The steering handle of a pallet truck swivels 90 degrees to each side, and this part carries its bearings and ends its travel. It closes a U-shaped steel wall, 170 mm wide and 124 deep outside, whose front face is 49 mm ahead of the swivel axis. An 80 mm bearing housing hangs below on six M6 screws on a 66 mm circle, and a 31 mm spindle rises through the middle. A 16 mm peg moves with the handle on a radius of 51 mm, through the half circle behind the axis; at either end a person can press it home with 150 N m. An M12 spring plunger must stand 52 mm from the axis, 25 degrees forward of the truck's right-hand side, pointing up. The yearly need is 500.

Everything here lies in one plane, so it is a flat laser-cut plate of S235, 170 x 124 mm, with corners of 14 mm, which in front follow the wall's bends. It is welded on top of the wall.

The peg runs in a half-round slot 17.2 mm wide. Its flanks stay 0.6 mm clear, and only its ends touch. At the stop the peg presses with 150 / 0.051 = 2.9 kN. The plate is 10 mm thick; with 9 mm of peg in the slot, that is 2,900 / (16 x 9) = 20 MPa. The slot's inner edge lies at 42.4 mm radius, outside the housing's 40, so the housing has a whole seat, and 6 mm of steel remains between slot and screw holes.

The 34 mm middle hole clears the spindle by 1.5 mm all round. The plunger's M12 thread is tapped straight into the plate, so its height can be set from below.

The part in OpenSCAD (millimetres):

```openscad
// Stand top.

$fn = 192;

CLEAR_6 = 6.6;  // clearance holes
eps = 1;

function polar(r, angle) = r * [cos(angle), sin(angle)];

function ring_of(count, circle, start = 0) =
    [for (k = [0 : count - 1]) polar(circle / 2, start + 360 * k / count)];

CASTOR_SCREWS = ring_of(6, 66);
TURRET_Y = -115;
STAND_X = 85;
STAND_FRONT = -164;
STAND_BACK = -40;
STAND_THICKNESS = 10;
STAND_CORNER_R = 14;
SPINDLE_D = 34;
TURRET_STOP_R = 51;
PEG_D = 16;
// a spring plunger: its drag of 0.9 N m holds the tiller anywhere, and straight ahead it drops into a dimple
DETENT = polar(52, 205);
DETENT_THREAD = 12;

module pane(x0, x1, y0, y1, r) {
    offset(r = r) offset(delta = -r)
        translate([x0, y0]) square([x1 - x0, y1 - y0]);
}

module arc_slot(r, start, end, width) {
    n = $fn / 2;
    polygon(concat(
        [for (k = [0 : n]) polar(r + width / 2, start + (end - start) * k / n)],
        [for (k = [1 : n - 1]) polar(r, end) + polar(width / 2, end + 180 * k / n)],
        [for (k = [0 : n]) polar(r - width / 2, end - (end - start) * k / n)],
        [for (k = [1 : n - 1]) polar(r, start) + polar(width / 2, start + 180 + 180 * k / n)]
    ));
}

// An arc slot whose ends stop a pin at these two angles, and whose flanks stay 0.6 clear of it.
module stop_slot(r, start, end, pin) {
    short = 0.55 / r * 180 / PI;
    arc_slot(r, start + short, end - short, pin + 1.2);
}

// Holes along z, right through the plate.
module holes(d, places) {
    for (place = places)
        translate([place[0], place[1], -eps])
            cylinder(d = d, h = STAND_THICKNESS + 2 * eps);
}

module stand_top() {
    difference() {
        linear_extrude(STAND_THICKNESS)
            pane(-STAND_X, STAND_X, STAND_FRONT - TURRET_Y, STAND_BACK - TURRET_Y, STAND_CORNER_R);
        holes(SPINDLE_D, [[0, 0]]);
        holes(CLEAR_6, CASTOR_SCREWS);
        holes(DETENT_THREAD, [DETENT]);
        // ends the tiller's swivel
        translate([0, 0, -eps])
            linear_extrude(STAND_THICKNESS + 2 * eps)
                stop_slot(TURRET_STOP_R, 0, 180, PEG_D);
    }
}

stand_top();
```
